- Four rollers guide a lift trolley inside a painted steel mast. Each rolls on one of two facing tracks, 50 mm apart, and must not touch both at once.
- Datum: the roller's inner end, toward the trolley.
- Ball bearing 10 x 30 x 9, flush with the datum.
- The bearing is held by a button-head screw from outside. Head: 17.5 across, 5.5 high, seated on the bearing.
- The mast's side wall is 19 mm from the datum. The corner between wall and track has a 3 mm radius.
- Load up to 400 N radially, at 65 mm/s.
- No grease on the tracks, as film passes close by; quiet running is wanted.
- 800 a year.

Dry tracks, paint and a wish for quiet point to a plastic tread on a ball bearing. Acetal turns cleanly from rod, and 800 a year doesn't pay for a mould.

The roller is 49 mm across, so it has 1 mm of play between tracks 50 mm apart and can turn freely on either. It is 16 mm wide and stops 3 mm short of the side wall, where the bend's radius begins. Both rims have a 2.5 mm bevel, which keeps the outer one off that radius even with some side play.

The bearing is pressed into a 29.92 mm seat, 9 mm deep. Behind it the bore narrows to 24 mm, which makes a shoulder of 3 mm for the outer ring. That bore is 7 mm deep, so the screw's 5.5 mm head sits inside the roller and can't scrape the wall.

The model, in OpenSCAD:

```openscad
// Guide roller.

$fn = 96;

BEARING_6200 = [10, 30, 9];  // bore, outside diameter, width
LEAD_IN = 0.5;
ROLLER_D = 49;
ROLLER_W = 16;
ROLLER_BEVEL = 2.5;
SEAT_D = 29.92;
BORE_D = 24;

// The half section, to revolve about z
module half_section() {
    r = ROLLER_D / 2;
    seat_r = SEAT_D / 2;
    bore_r = BORE_D / 2;
    seat_h = BEARING_6200[2];

    polygon([
        // outside
        [r - ROLLER_BEVEL, 0],
        [r, ROLLER_BEVEL],
        [r, ROLLER_W - ROLLER_BEVEL],
        [r - ROLLER_BEVEL, ROLLER_W],
        // bore, from the top down
        [bore_r + LEAD_IN, ROLLER_W],
        [bore_r, ROLLER_W - LEAD_IN],
        [bore_r, seat_h + LEAD_IN],
        [bore_r + LEAD_IN, seat_h],
        // bearing seat
        [seat_r, seat_h],
        [seat_r, LEAD_IN],
        [seat_r + LEAD_IN, 0]
    ]);
}

rotate_extrude() half_section();
```
